Under each motor pod of a seagoing drone, a deep screw well opens downward and must be shut against sand and salt water, though a separate O-ring already seals the hull. The well's mouth is 7.07 mm across, in the middle of a flat 16 mm across; it narrows by 0.8 degrees a side to 6 mm at its floor, 38.3 mm up, where a screw head 2.4 mm high sits. The closure has to stay in under rotor vibration and rinsing, come out by hand for service without marking the ABS pod, and stand no more than 2 mm below the flat; 12,000 are needed a year.

The well needs a stopper that grips by itself, tolerates a moulded hole and can be pulled out again. Pressed EPDM does this, and stands salt water and sun.

The stem is 7.47 mm across, 0.4 mm more than the mouth. The well narrows inward, so the grip grows to about 0.5 mm at 4 mm depth. The stem is only 5 mm long, far from the screw head, and its last millimetre tapers by 0.6 mm a side to find the hole.

A blind 3 mm hole in the stem leaves a rubber wall of about 2.2 mm, which can fold inward as it is pushed home. A solid stem would have to squeeze as a block.

The 12 mm head covers the mouth with about 2.5 mm all round and stays on the 16 mm flat. It is 1.2 mm thick with a 0.9 mm rounded edge, so little catches on it. The mould parts on the back of the head and tab, where the flash is hidden.

A plain round head couldn't be pulled out by hand: it lies flat on the pod, and the rounding leaves only 0.3 mm of upright edge, so it would have to be pried off with a tool that can mark the ABS. The head therefore has a tab 8 mm wide and 1 mm thick that reaches 14 mm from the middle; its last 6 mm stand clear of the pod, which curves up beyond the flat to about 3 mm behind the tab's end, and give the fingers a hold. In EPDM of 60 Shore A the stem presses on 88 mm² of the well with about 0.33 MPa, which makes 29 N. Even at a friction of 1 the pull is no more than that, or 3.6 MPa in the tab's 8 mm², about a third of what the rubber bears. Weed can catch behind the tab, but has to pull as hard as the fingers to draw the pad.

CAD program (FreeCAD, mm):

```python
"""Pod pad. Its stem is pressed into the well; z = 0 is the pod's tip."""

import math
import FreeCAD as App
import Part
from FreeCAD import Vector

POD_BOTTOM = -42.5
DRAFT = 1
POD_PAD_D, POD_PAD_H, POD_PAD_STEM = 12, 1.2, 5  # rubber pad that shuts the middle screw's well
POD_TAB_REACH, POD_TAB_W, POD_TAB_T = 14, 8, 1  # pull tab: it reaches past the pod's flat, which ends 8 from the middle
WELL_D, WELL_FLOOR = 6, -4.2


def tan(degrees):
    return math.tan(math.radians(degrees))


stem = WELL_D / 2 + (WELL_FLOOR - POD_BOTTOM) * tan(0.8) + 0.2

# half section of head and stem, with the head's lower edge rounded
head = POD_PAD_D / 2
rounding = 0.9
start = Vector(head - rounding, 0, -POD_PAD_H)
end = Vector(head, 0, -POD_PAD_H + rounding)
middle = Vector(
    head - rounding + rounding * math.cos(math.pi / 4),
    0,
    -POD_PAD_H + rounding - rounding * math.sin(math.pi / 4),
)
outline = Part.makePolygon([
    end,
    Vector(head, 0, 0),
    Vector(stem, 0, 0),
    Vector(stem, 0, POD_PAD_STEM - 1),
    Vector(stem - 0.6, 0, POD_PAD_STEM),
    Vector(0, 0, POD_PAD_STEM),
    Vector(0, 0, -POD_PAD_H),
    start,
])
arc = Part.Arc(start, middle, end).toShape()
profile = Part.Face(Part.Wire(outline.Edges + [arc]))
pad = profile.revolve(Vector(0, 0, 0), Vector(0, 0, 1), 360)

# blind hole in the stem, which widens by the draft towards its mouth
depth = POD_PAD_STEM - 1
pad = pad.cut(Part.makeCone(3 / 2, 3 / 2 + depth * tan(DRAFT), depth, Vector(0, 0, 1)))

# pull tab, flush with the head's back
tab = Part.makeBox(POD_TAB_REACH, POD_TAB_W, POD_TAB_T, Vector(0, -POD_TAB_W / 2, -POD_TAB_T))
corners = [
    e for e in tab.Edges
    if e.BoundBox.ZLength > POD_TAB_T / 2 and e.CenterOfMass.x > POD_TAB_REACH / 2
]
tab = tab.makeFillet(2, corners)

result = pad.fuse(tab).removeSplitter()
Part.show(result)
```
